- Purpose: keeps water out (IP67) under the long cover on each side of a robot's forearm. One shape for both sides.
- Datum: the forearm's own axis; x along it from the elbow's centre, z up from it.
- Cover rim: a square end at x = 178.4 with 7 mm corners, edges at z = ±48 as far as x = 280, then a short arc of 400 mm radius and a straight taper to a round tip of 42 mm radius about (420, 0).
- M3 screws at (185, ±41), (303, ±41), (420, ±36.5) and (456.5, 0), each in a metal land of 5 mm diameter that sets a 2 mm gap.
- On one side a gearbox flange of 60 mm diameter about (420, 0) stands up through the seal.
- Screw torque: 0.7 N m at most.
- Yearly need: 800.

The gearbox flange and the three screws round the tip leave very little between them. The screws are 36.5 mm from the tip's centre and the flange reaches 30. With a 5.2 mm hole and 3 mm of foam about it, an ear comes in to 30.9 mm and clears the flange by 0.9. A wider ear would rub on it. Outside those holes 2.6 mm of foam remains.

Between the screws a plain band is enough, 4.7 mm wide and 0.3 mm inside the cover's edge. It leaves the middle open.

M3 screws at 0.7 N m have little force to spare, so the seal is soft closed-cell foam, 3 mm thick and squeezed to 2. The outline is symmetrical about the forearm's axis, so one cutting die makes the seal for both sides.

The model, in build123d:

```python
"""Long gasket, lying flat: x along the forearm's axis from the elbow's centre, y up from that axis (the brief's z), thickness from z = 0."""

import math
from collections import namedtuple
from build123d import *

FOREARM = 420
GASKET = 3
LAND = 0.8
CLEARANCE = {3: 3.4, 4: 4.5, 5: 5.5, 6: 6.6, 8: 9, 10: 11}


def polar(radius, angle, x=0, y=0):
    return x + radius * math.cos(math.radians(angle)), y + radius * math.sin(math.radians(angle))


def rounded(x0, x1, y0, y1, r):
    """A rectangle's corner arcs. Outlines are lists of arcs (x, y, radius), anticlockwise, joined by tangents; a hollow arc has a negative radius."""
    return [(x1 - r, y0 + r, r), (x1 - r, y1 - r, r), (x0 + r, y1 - r, r), (x0 + r, y0 + r, r)]


FORE_SEAM = 178
FORE_HEIGHT = 48
FORE_TIP_R = 42
FORE_TIP = [(280, 400 - FORE_HEIGHT, 400), (FOREARM, 0, FORE_TIP_R), (280, FORE_HEIGHT - 400, 400)]
Cover = namedtuple("Cover", "rim height lean edge screws size seat slope panel notches ends", defaults=(None, None, (), ()))
LONG_END = FORE_SEAM + 0.4
LONG_COVER = Cover(FORE_TIP + rounded(LONG_END, 280, -FORE_HEIGHT, FORE_HEIGHT, 7)[2:], 18.5, 1.5, 4,
                   [(x, z) for x in (185, 303) for z in (-41, 41)] + [polar(36.5, a, FOREARM) for a in (-90, 0, 90)], 3, 13.5, panel=[(FOREARM, 0, 31), (248, 0, 34)],
                   notches=(-90, 90) * 2 + (-90, 0, 90), ends=(LONG_END,))


def outline(arcs, grow=0):
    """The wire round a list of arcs, grown all round."""
    turns = [math.atan2(b[1] - a[1], b[0] - a[0]) - math.acos((a[2] - b[2]) / math.dist(a[:2], b[:2])) for a, b in zip(arcs, arcs[1:] + arcs[:1])]
    bows = []
    for (x, y, r), first, last in zip(arcs, turns[-1:] + turns, turns):
        sweep = (last - first) % math.tau - math.tau * (r < 0)
        bows.append([polar(r + grow, math.degrees(first + sweep * part), x, y) for part in (0, 0.5, 1)])
    return Wire([edge for a, b in zip(bows, bows[1:] + bows[:1]) for edge in (Edge.make_three_point_arc(*a), Edge.make_line(a[2], b[0]))])


def area(arcs, grow=0):
    return Face(outline(arcs, grow))


def land_radius(cover):
    return CLEARANCE[cover.size] / 2 + LAND


SEAM_WASHER = (4.3, 9)  # bore and outside of a spacer washer, for covers without lands; not used here
cover = LONG_COVER
rim = None
opening = None
web = 5

bore = land_radius(cover) + 0.1 if cover.height else SEAM_WASHER[1] / 2
eye = bore + GASKET
with BuildSketch() as hole:
    add(opening or area(cover.rim, -web))
    with Locations(*cover.screws):
        Circle(eye, mode=Mode.SUBTRACT)
    nooks = [v for v in hole.vertices() if any(math.dist((v.X, v.Y), screw) < eye + 0.01 for screw in cover.screws)]
    if nooks:
        fillet(nooks, 0.5)
with BuildPart() as piece:
    with BuildSketch():
        add(rim or area(cover.rim, -0.3))
        add(hole.sketch, mode=Mode.SUBTRACT)
        with Locations(*cover.screws):
            Circle(bore, mode=Mode.SUBTRACT)
    extrude(amount=GASKET)

result = piece.part
```
